In a robot's linear drive a sprung carriage slides on two fixed rods round a ball screw. This is the carriage's lower end plate, from which two push rods pass the force on downward. Places are (across, rearward) in mm from the screw's axis.

- Plain bushes for the guide rods at (±35, 0): 12 outside, 18 flange on the lower face. A 25 mm spring bears above each.
- Push rods of 8 under the plate at (±17, 0), each drawn up by an M5 screw from above. Further down they run in fixed bushes at the same places, so they must stand square and true.
- A stop collar round the screw, on a pressed 17 spigot 5 long.
- Four 8 mm tie rods above, at (±25, ±18), with M4 screws from below; nothing but the bushes and push rods may stand out there.
- Force 2,500 N either way; 38 mm stroke at up to 450 mm/s.
- Room: ±50 across.
- 10 a year.

Alignment decides this plate. Two rods fixed in it and two rods that it slides on must all run freely, so the push rods' seats and the bushes' holes are bored in one set-up.

It is milled from 7075-T6 because it carries 2,500 N and moves fast. At 7 thick it can have push-rod seats 2.5 deep and still keep 4.5 under the M5 screws. The seats' walls only centre the rods; their flat floors, against which the screws draw the rods, hold them square. The hole for the collar goes right through.

The tie rods stand in recesses 1 deep on the upper face, and their M4 heads are countersunk below, so only the bushes' flanges meet the end stops.

The outline runs to ±48 across, which leaves 7 outside each bush, and is cut back at the corners and in the middle of the rear edge. An M8 hole lies 19 in front of the screw. It stays empty here: the carriage's upper plate has the same hole, for the sensor that reads the springs.

The part in CadQuery (millimetres):

```python
"""Push plate."""

import cadquery as cq

CLEAR = {4: 4.5, 5: 5.5}
SUNK = 2.24  # ISO 10642 head, in diameters
LEAD_IN = 0.4
ROD_X = 35
BUSH_D = 12
PLATE_T = 7
COLLAR_SPIGOT = 17
TIE_X = 25
TIE_Y = 18
TIE_D = 8
TIE_SEAT = 1
SENSOR_Y = -19
ROPE_X = 17
PUSH_ROD_SEAT = 2.5  # depth of the push rods' seats in the lower face
PUSH_ROD_D = 8


def mirrored(side):
    """The corners of a symmetric outline, from those of its +x side."""
    return [*side, *[(-x, y, r) for x, y, r in reversed(side) if x]]


def carriage_end(hole):
    """z = 0 is the outer face."""
    corners = mirrored([(0, -27, 40), (29, -24, 6), (48, -9, 8), (48, 9, 8), (29, 24, 6), (19, 24, 5), (10, 14, 6)])
    plate = cq.Workplane("XY").polyline([(x, y) for x, y, r in corners]).close().extrude(PLATE_T)
    for x, y, r in corners:
        plate = plate.edges(cq.selectors.NearestToPointSelector((x, y, PLATE_T / 2))).fillet(r)

    plate = (
        plate.faces(">Z").workplane(origin=(0, 0, 0))
        .cskHole(COLLAR_SPIGOT, COLLAR_SPIGOT + 2 * LEAD_IN, 90)
        .faces(">Z").workplane(origin=(0, 0, 0))
        .rarray(2 * ROPE_X, 1, 2, 1).hole(hole)
        .faces(">Z").workplane(origin=(0, 0, 0))
        .rarray(2 * TIE_X, 2 * TIE_Y, 2, 2).hole(TIE_D + 0.2, TIE_SEAT)
        .faces(">Z").workplane(origin=(0, 0, 0))
        .pushPoints([(0, SENSOR_Y)]).hole(8)  # M8, as in the upper plate, which holds the spring sensor; empty here
    )
    return (
        plate.faces("<Z").workplane(origin=(0, 0, 0))
        .rarray(2 * ROD_X, 1, 2, 1).cskHole(BUSH_D, BUSH_D + 2 * LEAD_IN, 90)
        .faces("<Z").workplane(origin=(0, 0, 0))
        .rarray(2 * TIE_X, 2 * TIE_Y, 2, 2)
        .cskHole(CLEAR[4], SUNK * 4, 90)  # flush, so that only the bushes meet the buffers
    )


result = (
    carriage_end(CLEAR[5])
    .faces("<Z").workplane(origin=(0, 0, 0))
    .rarray(2 * ROPE_X, 1, 2, 1)
    .cskHole(PUSH_ROD_D, PUSH_ROD_D + 2 * LEAD_IN, 90, PUSH_ROD_SEAT)  # sets each push rod in line with its bush
)
```
